- Links the two driven axes of a robot thumb. Datum: swing axis z, origin midway in its housing; y toward the thumb.
- Bend axis through the middle of its housing at x, y, z = -2.3, 19.6, -5.5 mm, along x but raised 13.7° toward z.
- On each axis: a housing 11 mm wide, and a 13.9 mm shaft with six-sided keys 5.55 to 6.95 mm from its middle, 4.5 mm across flats at the +z or +x end, 3.3 mm at the other. One flat stands 0.15 mm proud: on the swing shaft at -48° from x toward y, on the bend shaft at 139.6° from y toward z.
- On each shaft: a worm wheel, whose hub keeps the fork midway on the housing, and an M2 screw in each end, with a head of 5.4 x 0.6 mm.
- A 2 x 14 mm link pin, parallel to the bend axis, 4.6 mm beyond it in y and 3.3 mm below.
- A spring, 9 mm inside, round the swing axis below the lower ear; its leg, of 0.8 mm wire, runs toward -x at y = 4.9, z = -14.3 mm and must be held.
- A 1.8 mm cable to be guided between the axes.
- Peak torque: 1.2 N m swing, 1.75 N m bend.
- Travel: swing -30 to 61°, bend -10 to 49°. At -30° the swing housing reaches 5.18 mm from its axis toward y; just past -34° the swivel meets it, as the home stop.
- Under a thin rubber boot. 1,000 a year.

Each axis needs an ear at both ends of its shaft, so the swivel is two forks back to back on a shared web 1.8 mm thick. They stand 11.6 mm apart inside, so the ears' cast faces clear the housings by 0.3 mm and need no milling. The web's face is closer: at -30° of swing it clears the housing by 5.3 - 5.18 = 0.12 mm. A casting's usual ±0.1 mm would leave 0.02 mm for the shaft's play and the housing's tolerance, which is too little. So the casting must be located on this face when the swing shaft's key seats are cut, 5.3 ± 0.05 mm from it; that leaves 0.07 mm.

The ears are 1.7 mm thick, and 1.15 mm is left under the screw heads. At 1.75 N m the loaded halves of the key flats bear about 195 MPa on average, so the material is 42CrMo4, tempered and blackened.

Two skewed forks with small features all round would need many set-ups on a mill. Investment casting makes them in one piece; only the key seats, the recesses for the screw heads and the pin's hole are machined.

A sleeve of 8.4 mm runs down from the lower ear as the spring's arbor, open so that the shaft's screw can be reached. A post beside it ends in a 1 mm lip that holds the leg. Two ribs on the web form a 2 mm groove for the cable. The bend ears' outer edges are rounded to 0.9 mm, to spare the boot.

The part in CadQuery (millimetres):

```python
"""Swivel."""

import math
import cadquery as cq

ANCHOR_PIN_D = 2
ANCHOR_EYE_R = 2.3
SHAFT_L = 13.9
KEY_FLATS = (4.5, 3.9, 3.3)
KEY_STEP = 0.15
PRESS = 0.02
LEAD_IN = 0.3
HEAD_D = 5.4
SWING_ANGLE = 33
BEND_AT, BEND_TWIST = (-2.3, 19.6, -5.5), 13.7  # on the swivel
THUMB_RISE = 34.6
SECTOR_TURNS = {"Swing": -15, "Bend": 15}  # where the middle of each sector stands, in degrees from the worm, by whole teeth
THUMB_ANCHOR = (5.3, 1.9)
FORK_INSIDE, FORK_OUTSIDE, SWIVEL_WEB, SWIVEL_EAR_R, ARBOR_END, SPRING_POST = 11.6, 15, (5.3, 7.1), 4.2, -15.6, (-6.9, -4.3)
SPRING_LIP_Z, SPRING_LIP_REACH = (-15.9, -14.7), 1  # the lip on the post's end, over which the swing spring's leg is hooked: it keeps the coil on its arbor
LEAD_GROOVE, CLIP_AT, CLIP_ANGLE, CLIP_RIB, EAR_ROUND = 2, (1.5, 5.5), 120, 1.2, 0.9  # the grooves' width; x, z and slope on the swivel's web


def polar(r, degrees, about=(0, 0)):
    return about[0] + r * math.cos(math.radians(degrees)), about[1] + r * math.sin(math.radians(degrees))


def through(corners, y0, y1):
    """A front profile (x, z) drawn out along Y."""
    return cq.Workplane("XZ", origin=(0, y0, 0)).polyline(corners).close().extrude(y0 - y1)


def lead_in(d, at, way):
    """The chamfer at the mouth of a bore."""
    return cq.Solid.makeCone(d / 2 + LEAD_IN, d / 2 - LEAD_IN, 2 * LEAD_IN, cq.Vector(*at), cq.Vector(*way))


def key_corners(flats):
    """A hexagon whose side on the first axis stands further out, so that it enters its seat one way only."""
    corners = [polar(flats / math.sqrt(3), 30 + 60 * k) for k in range(6)]
    slide = KEY_STEP / math.cos(math.radians(30))
    return [polar(slide, -30, corners[0]), *corners[1:5], polar(slide, 30, corners[5])]


def key(flats, z0, z1):
    return cq.Workplane("XY", origin=(0, 0, z0)).polyline(key_corners(flats)).close().extrude(z1 - z0)


def ear_seats():
    """What a wheel shaft and its two screws take from a fork; Z is along the shaft."""
    end = SHAFT_L / 2
    seats = key(KEY_FLATS[0], 4, 9).union(key(KEY_FLATS[2], -9, -4))
    seats = seats.union(lead_in(KEY_FLATS[0], (0, 0, end), (0, 0, -1)))
    for side in (1, -1):
        seats = seats.union(cq.Workplane("XY", origin=(0, 0, side * end)).circle((HEAD_D + 0.2) / 2).extrude(side * 9))
    return seats.val()


BEND_FORK = cq.Location(cq.Vector(*BEND_AT), cq.Vector(0, 1, 0), -BEND_TWIST)
SWIVEL_ANCHOR = polar(math.hypot(*THUMB_ANCHOR), math.degrees(math.atan2(THUMB_ANCHOR[1], THUMB_ANCHOR[0])) + THUMB_RISE - 90)
SWIVEL_SHAFTS = [
    cq.Location(cq.Vector(0, 0, 0), cq.Vector(0, 0, 1), SECTOR_TURNS["Swing"] - SWING_ANGLE),
    BEND_FORK
    * cq.Location(cq.Vector(0, 0, 0), cq.Vector(1, 0, 0), THUMB_RISE + 90 + SECTOR_TURNS["Bend"])
    * cq.Location(cq.Plane.named("YZ")),
]


def swivel_casting():
    near, far = SWIVEL_WEB
    root, r, half, ear = far - BEND_AT[1], SWIVEL_EAR_R, FORK_OUTSIDE / 2, (FORK_OUTSIDE - FORK_INSIDE) / 2
    y, z = SWIVEL_ANCHOR
    low = z - ANCHOR_EYE_R

    def on_fork(x, h):
        return (BEND_FORK * cq.Location(cq.Vector(x, 0, h))).toTuple()[0][::2]

    post_end = [(x, SPRING_LIP_Z[0]) for x in SPRING_POST]
    web = [
        on_fork(half - ear, low), on_fork(half, low), on_fork(half, r), (r, half), (-r, half),
        on_fork(-half, r), on_fork(-half, low), *post_end, (SPRING_POST[1], -half), (r, -half),
    ]
    lip = [*post_end, *[(x, SPRING_LIP_Z[1]) for x in SPRING_POST[::-1]]]
    part = through(web, near, far).edges("|Y").edges("<Z").fillet(0.8)
    part = part.union(through(lip, near - SPRING_LIP_REACH, near).edges("|Y").edges("<Z").fillet(0.8))

    for start, outer in ((FORK_INSIDE / 2, ">X"), (-half, "<X")):
        swing_ear = (
            cq.Workplane("XY", origin=(0, 0, start))
            .moveTo(-r, 0)
            .threePointArc((0, -r), (r, 0))
            .lineTo(r, near)
            .lineTo(-r, near)
            .close()
            .extrude(ear)
        )
        bend_ear = (
            cq.Workplane("YZ", origin=(start, 0, 0))
            .moveTo(root, r)
            .lineTo(0, r)
            .threePointArc(polar(r, 60), polar(r, 34.2))
            .lineTo(*polar(ANCHOR_EYE_R, 35, (y, z)))
            .threePointArc(polar(ANCHOR_EYE_R, -30, (y, z)), (y, low))
            .lineTo(root, low)
            .close()
            .extrude(ear)
            .faces(outer)
            .edges("not <Y")
            .fillet(EAR_ROUND)
        )
        part = part.union(swing_ear).union(bend_ear.val().moved(BEND_FORK))

    ribs = (
        cq.Workplane("XY")
        .rarray(LEAD_GROOVE + CLIP_RIB, 1, 2, 1)
        .box(CLIP_RIB, LEAD_GROOVE, LEAD_GROOVE)
        .rotate((0, 0, 0), (0, 1, 0), 90 - CLIP_ANGLE)
        .translate((CLIP_AT[0], far + LEAD_GROOVE / 2, CLIP_AT[1]))
    )
    arbor = cq.Workplane("XY", origin=(0, 0, ARBOR_END)).circle(r).extrude(-half - ARBOR_END)
    bevel = through([(half - 1.9, low - 1), (half + 1, low - 1), (half + 1, low + 1.9)], -20, 10)  # a bevel that clears the boot
    return part.union(ribs).union(arbor).cut(bevel.val().moved(BEND_FORK))


def make_swivel():
    """Two forks back to back, and an arbor for the swing spring: one fork is keyed on the swing shaft, the other holds the bend shaft and the link's pin.
    The forks clear their housings as cast; the wheels' hubs locate them. Hidden by the boot."""
    part = swivel_casting()
    seats = ear_seats()
    for at in SWIVEL_SHAFTS:
        part = part.cut(seats.moved(at))
    pin = cq.Workplane("YZ").center(*SWIVEL_ANCHOR).circle((ANCHOR_PIN_D - PRESS) / 2).extrude(20, both=True)
    part = part.cut(pin.val().moved(BEND_FORK))
    for side in (1, -1):
        mouth = lead_in(ANCHOR_PIN_D, (side * FORK_OUTSIDE / 2, *SWIVEL_ANCHOR), (-side, 0, 0))
        part = part.cut(mouth.moved(BEND_FORK))
    return part


result = make_swivel()
```
